- A cabinet side comes in a lower and an upper half. This part joins them from inside and keeps them in line. 60,000 a year.
- Datum: z = 0 at the joint, x = 0 at the side's outer face, positive inward, y = 0 at mid-depth.
- Each half ends in a rail 20 high. The upper half's rail has its top at z = 20, and both rails have their inner faces at x = 38. Their outside corners have a 2.4 radius.
- The skin's ribs reach in to x = 2.3. Posts stand at y = ±203.5.
- Three long M4 screws go down through the upper rail into the lower one, at x = 19, y = -163, 0, 163.
- Each rail has M4 threads in its inner face at y = ±143, z = 10 and -10.
- Worst load: the cabinet is lifted by its top, which pulls each joint apart with 343 N.
- Unheated garage.

Two faces are on offer, the top of the upper rail and the inner faces of both, so an angle fits. One leg lies on the rail and spreads the long screws' clamping. The other spans the joint and is screwed to both rails.

If the long screws were slack, the 343 N would pass through two short ones in each rail, 172 N each. In 1.5 mm sheet that is 172 / (4 x 1.5) = 29 MPa of bearing, so 1.5 mm DC01 is ample. It is pierced and folded in a progressive die, then powder coated.

The inside bend radius is 1.5, less than the rail's 2.4, so both legs lie flat. The piece is 400 long, which leaves 3.5 to each post, and its edge stops 1.7 short of the ribs. Holes are 5 mm, to let the halves settle before tightening. The pattern is symmetric about mid-depth, so one part fits both sides.

The model, in FreeCAD:

```python
"""Splice angle."""

import math

import FreeCAD as App
import Part
from FreeCAD import Vector

DEPTH = 457
T_BRACKET = 1.5
CLEAR = 5
POST_W, POST_D = 38, 25
POST_MID = POST_W / 2
RAIL_H, RAIL_L = 20, DEPTH - 2 * POST_D
RAIL_SCREWS, ANGLE_SCREWS = (-163, 0, 163), (-143, 143)

t = T_BRACKET
length = RAIL_L - 7
y0 = -length / 2

# L profile with a rounded bend, inner radius t and outer radius 2 * t
bend = Vector(POST_W - t, y0, RAIL_H - t)
diagonal = Vector(math.sqrt(0.5), 0, math.sqrt(0.5))
p1 = Vector(4, y0, RAIL_H)
p2 = Vector(POST_W - t, y0, RAIL_H)
p3 = Vector(POST_W, y0, RAIL_H - t)
p4 = Vector(POST_W, y0, -RAIL_H)
p5 = Vector(POST_W + t, y0, -RAIL_H)
p6 = Vector(POST_W + t, y0, RAIL_H - t)
p7 = Vector(POST_W - t, y0, RAIL_H + t)
p8 = Vector(4, y0, RAIL_H + t)
profile = Part.Wire([
    Part.LineSegment(p1, p2).toShape(),
    Part.Arc(p2, bend + diagonal * t, p3).toShape(),
    Part.LineSegment(p3, p4).toShape(),
    Part.LineSegment(p4, p5).toShape(),
    Part.LineSegment(p5, p6).toShape(),
    Part.Arc(p6, bend + diagonal * (2 * t), p7).toShape(),
    Part.LineSegment(p7, p8).toShape(),
    Part.LineSegment(p8, p1).toShape(),
])
angle = Part.Face(profile).extrude(Vector(0, length, 0))

holes = [
    Part.makeCylinder(CLEAR / 2, t + 2, Vector(POST_MID, y, RAIL_H - 1))
    for y in RAIL_SCREWS
]
holes += [
    Part.makeCylinder(CLEAR / 2, t + 2, Vector(POST_W - 1, y, z), Vector(1, 0, 0))
    for y in ANGLE_SCREWS
    for z in (-RAIL_H / 2, RAIL_H / 2)
]
angle = angle.cut(holes)

result = angle
Part.show(result)
```
